A self-propelled wrapper follows its load with a rubber wheel held out to one side. This part carries that wheel from the steering post. Heights are from the floor, distances from the steering axis.

- Inner end: a hub, 40 mm outside, on the steering axis from 200 to 266 mm high.
- Outer end: an upright sleeve, 40 mm outside and 44 mm long, 820 mm out, its middle 305 mm high. A clamp screw M8 enters it at mid-height from the rear.
- The wheel is 295 mm across; its top can be set as high as 250 mm.
- Near the body, a cover's edge lies 266 mm high, as far as 330 mm out, and the front tyres reach 160 mm.
- Worst load: 800 N level at the wheel, if someone drives it against an obstacle. Wheel and spindle weigh about 5 kg.
- 300 a year, for indoor use.

The arm must pass under a cover at 266 mm, yet over a wheel that reaches 250 mm, so it can't be straight. I bend it from steel box tube, 50 x 30 x 2 mm, with two 20 degree bends of 120 mm radius that lift it by 60 mm. The inner part tops out at 260 mm. Over the wheel the underside lies at 290 mm.

The tube lies flat, because the large load is level: 800 N x 0.80 m / 3,810 mm³ = 168 MPa beside the hub, below S235's 235 MPa.

Holes of 40.2 mm pierce top and bottom for hub and sleeve, which are welded in. The tube runs on 40 mm past both axes, so metal surrounds each hole. A 9 mm hole in the rear wall lets the clamp screw through.

The part in FreeCAD (millimetres):

```python
"""Feeler arm. The origin is the middle of the tube's inner end, 245 mm above the floor. x runs outward, with the steering axis at x = 40; y points up and z to the rear."""

import math
import FreeCAD as App
import Part
from FreeCAD import Vector

CLEAR = {3: 3.4, 4: 4.5, 5: 5.5, 6: 6.6, 8: 9, 10: 11, 12: 13.5}  # clearance holes
ARM_W, ARM_H, TUBE_WALL, TUBE_R = 50, 30, 2, 4  # the tube's width, height, wall and outer corner radius
ARM_REACH = 820
ARM_OVER = 40
ARM_LEVEL = 470
ARM_SLOPE = 133
ARM_ANGLE = 20
ARM_BEND = 120
ARM_RUN = 2 * ARM_BEND * math.sin(math.radians(ARM_ANGLE)) + ARM_SLOPE * math.cos(math.radians(ARM_ANGLE))
ARM_RISE = 2 * ARM_BEND * (1 - math.cos(math.radians(ARM_ANGLE))) + ARM_SLOPE * math.sin(math.radians(ARM_ANGLE))
ARM_PATH = [ARM_OVER + ARM_LEVEL, (ARM_ANGLE, ARM_BEND), ARM_SLOPE, (-ARM_ANGLE, ARM_BEND), ARM_REACH + ARM_OVER - ARM_LEVEL - ARM_RUN]
SLEEVE_D = 40


def move_by(x, y):
    return App.Placement(Vector(x, y, 0), App.Rotation())


def turn_by(angle):
    return App.Placement(Vector(0, 0, 0), App.Rotation(Vector(0, 0, 1), angle))


def tube_stations(moves):
    """The places along a tube that starts on +x and bends toward +y. moves are straight lengths and (angle, radius)."""
    places = [App.Placement()]
    for move in moves:
        if isinstance(move, tuple):
            side = math.copysign(move[1], move[0])
            start = places[-1]
            for share in (0.5, 1):
                places.append(start * move_by(0, side) * turn_by(move[0] * share) * move_by(0, -side))
        else:
            places.append(places[-1] * move_by(move, 0))
    return places


def tube_path(moves):
    points, edges = [p.Base for p in tube_stations(moves)], []
    for move in moves:
        if isinstance(move, tuple):
            edges.append(Part.Arc(*points[:3]).toShape())
            points = points[2:]
        else:
            edges.append(Part.LineSegment(*points[:2]).toShape())
            points = points[1:]
    return Part.Wire(edges)


def rounded_rectangle(height, width, radius):
    """A wire on the YZ plane, with its height along y and its width along z."""
    points = []
    for i, (sy, sz) in enumerate([(1, 1), (-1, 1), (-1, -1), (1, -1)]):
        center = Vector(0, sy * (height / 2 - radius), sz * (width / 2 - radius))
        for angle in (90 * i, 90 * i + 45, 90 * i + 90):
            a = math.radians(angle)
            points.append(center + Vector(0, radius * math.cos(a), radius * math.sin(a)))
    edges = []
    for i in range(0, 12, 3):
        edges.append(Part.Arc(*points[i:i + 3]).toShape())
        edges.append(Part.LineSegment(points[i + 2], points[(i + 3) % 12]).toShape())
    return Part.Wire(edges)


def flat_tube(path):
    outer = path.makePipeShell([rounded_rectangle(ARM_H, ARM_W, TUBE_R)], True, False)
    inner = path.makePipeShell([rounded_rectangle(ARM_H - 2 * TUBE_WALL, ARM_W - 2 * TUBE_WALL, TUBE_R - TUBE_WALL)], True, False)
    return outer.cut(inner)


arm = flat_tube(tube_path(ARM_PATH))
for x in (ARM_OVER, ARM_OVER + ARM_REACH):
    arm = arm.cut(Part.makeCylinder((SLEEVE_D + 0.2) / 2, 400, Vector(x, -200, 0), Vector(0, 1, 0)))
arm = arm.cut(Part.makeCylinder(CLEAR[8] / 2, ARM_W, Vector(ARM_OVER + ARM_REACH, ARM_RISE, 0)))  # the clamp screw

result = arm.removeSplitter()
Part.show(result)
```
